**Part:** the lid of a pool cleaner's debris basket. It carries nylon filter cloth, 0.3 mm thick with 0.59 mm openings.

**Datum:** centre of the basket, at its rim; z up.

- The basket's outline has corners at (±120, ±113), (±120, ±68) and (±142, ±60) mm, rounded by 7 mm. Its wall is 2.4 mm thick and leans in by 0.7° toward the bottom.
- Inside the wall, 14 mm below the rim, runs a ledge 2.2 mm wide.
- Four notches in the walls at x ±120, y ±97 are 16.6 mm wide and 2.5 mm deep.
- Four spring clips, 28 mm wide, at x ±142, y ±40 press down at rim height. They reach in to x ±137.
- A pump and its outlets hang at least 19 mm above the rim.

**Duty:** 2.6 l/s of water rises through it. If the basket is turned over, 10 N of wet debris lies on it. Chlorinated water.

**Quantity:** 20,000 a year.

Water should meet as much cloth as possible, while the edge stays tight. Polypropylene stands chlorine and flexes without cracking. It is moulded straight over the cut cloth, so no glue or welding is needed.

Four windows of 97 × 93 mm leave 0.036 m² open, and the water passes at 2.6 / 36 = 0.07 m/s. The cloth runs at least 4.5 mm under the plastic round them.

The plate is 2.5 mm thick and flush with the rim. A skirt 11.5 mm deep stands on the ledge, 0.15 mm clear of the wall, and stiffens the edge. Four tabs pass through the notches and stick out 7 mm for the fingers.

The bar across the middle is 13 mm wide. If it takes half the debris, M = 5 × 221 / 8 = 138 N mm, or about 13 MPa where the cloth thins it. Alone it would bow by about 45 mm; that needs a test. The plastic is fed at a central boss, whose dimple keeps the scar below the surface.

The part in CadQuery (millimetres):

```python
"""Screen frame. The cloth lies in it at z = 0, which is 2.5 below the basket's rim."""

import cadquery as cq

DRAFT = 0.7
BASKET_PLAN = [(120, 113), (120, 68), (142, 60)]
BASKET_TOP, BASKET_STEP, BASKET_WALL, BASKET_CORNER = 127, 113, 2.4, 7
PANEL, PANEL_AT, FRAME_T, MESH_T, TAB_Y, TAB_W, FRAME_BOSS_D = (97, 93), (55, 57), 2.5, 0.3, 97, 16, 9
FRAME_DIMPLE_Z = FRAME_T + 0.3  # the sprue's scar lies sunk in the boss


def basket_plan(inset, z):
    half = [(x, -y) for x, y in BASKET_PLAN] + BASKET_PLAN[::-1]
    points = [cq.Vector(x, y, z) for x, y in half + [(-x, -y) for x, y in half]]
    plan = cq.Wire.makePolygon(points, close=True)
    plan = plan.fillet2D(BASKET_CORNER, plan.Vertices())
    return cq.Workplane("XY").add(plan).toPending().offset2D(-inset)


def drafted(plan, height):
    """A plan drawn up or down, narrower at its far end."""
    return plan.extrude(height, combine=False, taper=DRAFT)


MESH = (2 * PANEL_AT[0] + PANEL[0] + 12, 2 * PANEL_AT[1] + PANEL[1] + 9)
MESH_Z, MESH_CORNER = BASKET_TOP - FRAME_T, 6


def cloth(length, width):
    """Nylon cloth with 0.59 openings, drawn as a plain sheet"""
    return cq.Workplane("XY").rect(length, width).extrude(MESH_T).edges("|Z").fillet(MESH_CORNER)


foot = BASKET_STEP - MESH_Z

tabs = (
    cq.Workplane("XY")
    .rarray(2 * (BASKET_PLAN[0][0] + 0.5), 2 * TAB_Y, 2, 2)
    .rect(13, TAB_W)
    .extrude(FRAME_T)
    .edges("|Z")
    .fillet(2)
)
panels = (
    cq.Workplane("XY")
    .rarray(2 * PANEL_AT[0], 2 * PANEL_AT[1], 2, 2)
    .rect(*PANEL)
    .extrude(FRAME_T)
    .edges("|Z")
    .fillet(6)
)
boss = (
    cq.Workplane("XZ")
    .polyline([
        (0, FRAME_T),
        (FRAME_BOSS_D / 2, FRAME_T),
        (FRAME_BOSS_D / 2 - 0.6, FRAME_T + 1),
        (2, FRAME_T + 1),
        (1.5, FRAME_DIMPLE_Z),
        (0, FRAME_DIMPLE_Z),
    ])
    .close()
    .revolve(360, (0, 0), (0, 1))
)

frame = (
    drafted(basket_plan(BASKET_WALL + 0.15, FRAME_T), foot - FRAME_T)
    .cut(drafted(basket_plan(BASKET_WALL + 2.4, foot), -foot))
    .union(tabs)
    .cut(panels)
    .cut(cloth(*MESH))
    .union(boss)
)

result = frame
```
